A robot joint needs its output angle read at the back, behind the motor, and its wires led through the middle. One tube does both. Datum: outer face of the output flange, z running back into the joint.

- The flange has a recess 33 mm across and 2.5 mm deep, then a 19.5 mm bore. Four M2 threads lie on a 26 mm circle, the first at 22.5°.
- The rotor shaft, bore 20 mm, ends at z 118.4. It turns at 2,500 rpm while the flange turns at 150°/s; they must never touch.
- The encoder ring has an 18 mm bore and a 5.5 mm hub with two M2 set screws. Its front face belongs at z 119.4.
- The tube ends at z 126, at the circuit board.

Wires need a 13 mm passage. Thirty a year.

The tube is held at one end only and must run clear over 126 mm, so squareness at the flange decides everything. A disc 32.98 mm across and 2.5 mm thick fills the recess, and tube and disc are turned from one bar. A tilt of 0.03 mm over the disc becomes about 0.11 mm at the far end. The body is 19 mm across, which leaves 0.5 mm all round inside the rotor shaft. A pressed or glued disc would add its own error.

At z 119.4 the body steps down to 17.98 mm. The encoder's hub stands on that shoulder, so its height comes from turning and not from setting. The seat is 6.6 mm long for a 5.5 mm hub.

The bore is 15 mm, drilled from both ends, with room for a bush at each mouth. Stainless 303 turns well and is hardly magnetic, which suits a magnetic encoder. Countersunk M2 screws stay flush with the flange's face.

The model, in CadQuery:

```python
"""Large output tube."""

import cadquery as cq

CLEAR = {2: 2.4, 2.5: 2.9, 3: 3.4, 4: 4.5, 5: 5.5, 6: 6.6, 8: 9, 10: 11}
BOARD_POST = 20
STAR_T = 1.9
BRAKE_PIN = (3, 5)
RING_T = 2.5
TUBE_DISC_T = 2.5
TUBE_PLAY = 0.02
CHAMFER = 0.3


class Module:
    """A joint module. Its axis is z, its cap lies toward +z and its side port toward +x; the two axes cross at the origin."""

    def __init__(self, out, hub_screws, tube, tube_disc, tube_pcd, step, shield_t, clip, disc_fitted):
        self.out = out
        self.hub_screws = hub_screws
        self.tube = tube
        self.tube_disc = tube_disc
        self.tube_pcd = tube_pcd
        self.shield_top = step + shield_t
        self.star_at = self.shield_top + BRAKE_PIN[1] - 1
        self.clip_at = self.star_at + STAR_T + disc_fitted
        self.ring_at = self.clip_at + clip[1] + 1
        self.shaft_end = self.ring_at + RING_T
        self.output_ring_at = self.shaft_end + 1
        self.board_at = self.shield_top + BOARD_POST


LARGE = Module(out=77.5, hub_screws=8, tube=(18, 1.5), tube_disc=33, tube_pcd=26,
               step=22.5, shield_t=6, clip=(23.9, 1.2), disc_fitted=1.8)
RIGHT = (1, 0, 0)


def level(z, up=1):
    """The face at height z that looks up, or down."""
    return cq.Workplane(cq.Plane(origin=(0, 0, z), xDir=RIGHT, normal=(0, 0, up)))


def output_tube_section(j):
    bore, seat, body, disc = j.tube[0] / 2 - j.tube[1], (j.tube[0] - TUBE_PLAY) / 2, j.tube[0] / 2 + 0.5, (j.tube_disc - TUBE_PLAY) / 2
    shoulder, end = j.out + j.output_ring_at, j.out + j.board_at
    return [
        (bore, 0),
        (disc, 0),
        (disc, TUBE_DISC_T - CHAMFER),
        (disc - CHAMFER, TUBE_DISC_T),
        (body, TUBE_DISC_T),
        (body, shoulder),
        (seat, shoulder),
        (seat, end - CHAMFER),
        (seat - CHAMFER, end),
        (bore, end),
    ]


j = LARGE

tube = (
    cq.Workplane("XZ")
    .polyline(output_tube_section(j))
    .close()
    .revolve(360, (0, 0), (0, 1))
)

result = (
    level(0, -1)
    .add(tube)
    .polarArray(j.tube_pcd / 2, 180 / j.hub_screws, 360, 4)
    .cskHole(CLEAR[2], 2 * 1.12 * 2, 90, TUBE_DISC_T)
)
```
